- Holds two battery packs under a drone's frame plate. They slide in from the rear and need cooling air.
- Datum: centre of the plate's underside; x right as seen from the nose, y aft, z up, mm.
- Packs: each 87 wide, 101.5 high, 410 long, 6 kg. Slide strips 3 thick lie above, below and outside; a 7 mm rail lies between.
- Hangs on M4 screws at (±105,±65), (±105,±190).
- Keep clear under the plate: screw heads (±100,±18); sheet frames at y ±129 from x ±96.5 outward, which also cross under the floor, below z -111.5; leg sockets at y ±107 to ±151 from x ±109.6 outward.
- Through the floor: M3 (±37,-210), (±37,-168); M4 (±87,0), (±87,±100); 2.9 mm screws (0,-150), (0,-2), (0,140), (0,184), (±73,-223); leads (0,162).
- Rear cover: M4 through both walls at y 206.75, z -55.
- Loads at 3 g: packs 353 N down; payload 353 N down or along y, at the M4 floor screws.
- 100 a year.

One sheet can carry the packs and enclose them: a hat section with a floor, two walls and flanges turned out under the plate. Packs, strips and rail need 187 mm of width; inside it is 189 mm, so each pack has 1 mm of play. The depth inside is 110 mm.

I take 1.5 mm aluminium 5052-H32, which bends well at a 1.5 mm inside radius. A laser cuts the blank; the flanges are bent first, then the walls.

Each flange is divided into four tabs, one at each screw, and the gaps clear the screw heads, sheet frames and leg sockets. If packs and payload pull down together, eight screws share 706 N. A tab 53 mm wide then bends under 88 N about 10 mm from the wall, at 44 MPa. The payload's push runs along the floor and up the walls in their own planes, where thin sheet is stiff.

Slots of 30 × 10 mm let air through the floor. Two tongues reach forward to the screws at y = -223.

CAD program (build123d, mm):

```python
"""Battery tray. A hat section that hangs from the standoffs; slotted for cooling.
The plate's underside, z = 0 in the brief, lies here at z = LOWER_Z = 640; x and y are the brief's."""

from build123d import *

ARM_Z = 667  # the plane of the arm tubes
CLEAR = {2.2: 2.6, 2.5: 2.9, 2.9: 3.4, 3: 3.4, 4: 4.5, 5: 5.5, 6: 6.6}
ROOT_HALF = 24
PLATE_T = 3
LOWER_Z = ARM_Z - ROOT_HALF - PLATE_T
STANDOFF_X = 105
STANDOFFS = [(x, y) for x in (-STANDOFF_X, STANDOFF_X) for y in (-190, -65, 65, 190)]
AERIAL_AT = (0, 162)
EAR = (8, 12, 3)  # a unit's mounting lug: out, wide, thick
TRAY_HALF, TRAY_END, TRAY_Z, TRAY_T, TRAY_BEND = 96, 216, 528.5, 1.5, 1.5
TRAY_FLANGE, TRAY_TABS, TRAY_RELIEF = 114, [(-216, -163), (-95, -40), (40, 95), (163, 216)], 5
TRAY_VENTS = [(x, y) for x in (-45, 0, 45) for y in range(-100, 181 if x else 101, 28) if abs(y - 129) > 10]
TRAY_VENT, TRAY_TONGUE, TONGUE_CORNER, TONGUE_SCREWS = (30, 10), (14, 13), 3, [(-73, -223), (73, -223)]  # the tongues tie the floor to the box that closes the bay in front
RAIL_SCREWS = [(0, -150), (0, -2)]
AERIAL, AERIAL_HOLE = (36, 12, 60), 6  # under the bay
TAIL_DEPTH = 18.5
TAIL_SCREW_Z = 585
STAY_X = 87
STAY_SCREWS_Y = (-100, 0, 100)
BALL_Y = -189
GIMBAL_DAMPERS = [(x, y) for x in (-37, 37) for y in (-21, 21)]  # the four M3 screws that the camera's gimbal hangs on, from its middle at BALL_Y
X = Vector(1, 0, 0)
Z = Vector(0, 0, 1)
UPRIGHT = (Align.CENTER, Align.CENTER, Align.MIN)


def outline(plane, corners):
    """A closed outline on a plane; a corner's third number rounds it."""
    turn = sum(a[0] * b[1] - a[1] * b[0] for a, b in zip(corners, [*corners[1:], corners[0]]))
    with BuildSketch(plane) as sketch:
        Polygon(*[c[:2] for c in corners][:: 1 if turn > 0 else -1], align=None)
        for c in corners:
            if len(c) > 2:
                fillet(sketch.vertices().sort_by_distance((c[0], c[1], 0))[0], c[2])
    return sketch.sketch


def both_sides(half):
    """The corners of a symmetric outline, from those of its right half."""
    return [*half, *[(-c[0], *c[1:]) for c in reversed(half)]]


def holes(mouths, along, d, depth):
    with Locations(*[Plane(m, z_dir=along) for m in mouths]):
        Cylinder(d / 2, depth, align=UPRIGHT, mode=Mode.SUBTRACT)


def block(low, high, mode=Mode.ADD):
    with Locations(low):
        Box(*(Vector(high) - Vector(low)), align=Align.MIN, mode=mode)


def on_level(points, z):
    return [(x, y, z) for x, y in points]


def ear_screws(width):
    return [(side * (width + EAR[0]) / 2, 0) for side in (-1, 1)]


AERIAL_SCREWS = [(AERIAL_AT[0], AERIAL_AT[1] + y) for y, _ in ear_screws(AERIAL[0])]
TRAY_FLOOR = TRAY_Z + TRAY_T
TRAY_INSIDE = TRAY_HALF - TRAY_T
TAIL_SCREW_Y = TRAY_END - TAIL_DEPTH / 2
GIMBAL_SCREWS = [(x, BALL_Y + y) for x, y in GIMBAL_DAMPERS]
STAY_SCREWS = [(side * STAY_X, y) for side in (-1, 1) for y in STAY_SCREWS_Y]

with BuildPart() as part:
    section = both_sides([(TRAY_HALF, TRAY_Z, TRAY_BEND + TRAY_T), (TRAY_HALF, LOWER_Z - TRAY_T, TRAY_BEND), (TRAY_FLANGE, LOWER_Z - TRAY_T), (TRAY_FLANGE, LOWER_Z),
                          (TRAY_INSIDE, LOWER_Z, TRAY_BEND + TRAY_T), (TRAY_INSIDE, TRAY_FLOOR, TRAY_BEND)])
    extrude(outline(Plane.XZ, section), TRAY_END, both=True)
    for (_, start), (end, _) in zip(TRAY_TABS, TRAY_TABS[1:]):
        block((-TRAY_FLANGE, start, LOWER_Z - TRAY_RELIEF), (TRAY_FLANGE, end, LOWER_Z), Mode.SUBTRACT)
    with BuildSketch(Plane.XY.offset(TRAY_Z)), Locations(*[(x, -TRAY_END) for x, _ in TONGUE_SCREWS]):
        RectangleRounded(TRAY_TONGUE[0], 2 * TRAY_TONGUE[1], TONGUE_CORNER)
    extrude(amount=TRAY_T)
    holes(on_level(TONGUE_SCREWS + RAIL_SCREWS + AERIAL_SCREWS, TRAY_Z), Z, CLEAR[2.9], TRAY_T)
    holes([(*AERIAL_AT, TRAY_Z)], Z, AERIAL_HOLE, TRAY_T)
    holes(on_level(STANDOFFS, LOWER_Z), -Z, CLEAR[4], TRAY_T)
    holes(on_level(GIMBAL_SCREWS, TRAY_Z), Z, CLEAR[3], TRAY_T)
    holes(on_level(STAY_SCREWS, TRAY_Z), Z, CLEAR[4], TRAY_T)
    holes([(-TRAY_HALF, TAIL_SCREW_Y, TAIL_SCREW_Z)], X, CLEAR[4], 2 * TRAY_HALF)
    with BuildSketch(Plane.XY.offset(TRAY_Z)), Locations(*TRAY_VENTS):
        SlotOverall(*TRAY_VENT)
    extrude(amount=TRAY_T, mode=Mode.SUBTRACT)

result = part.part
```
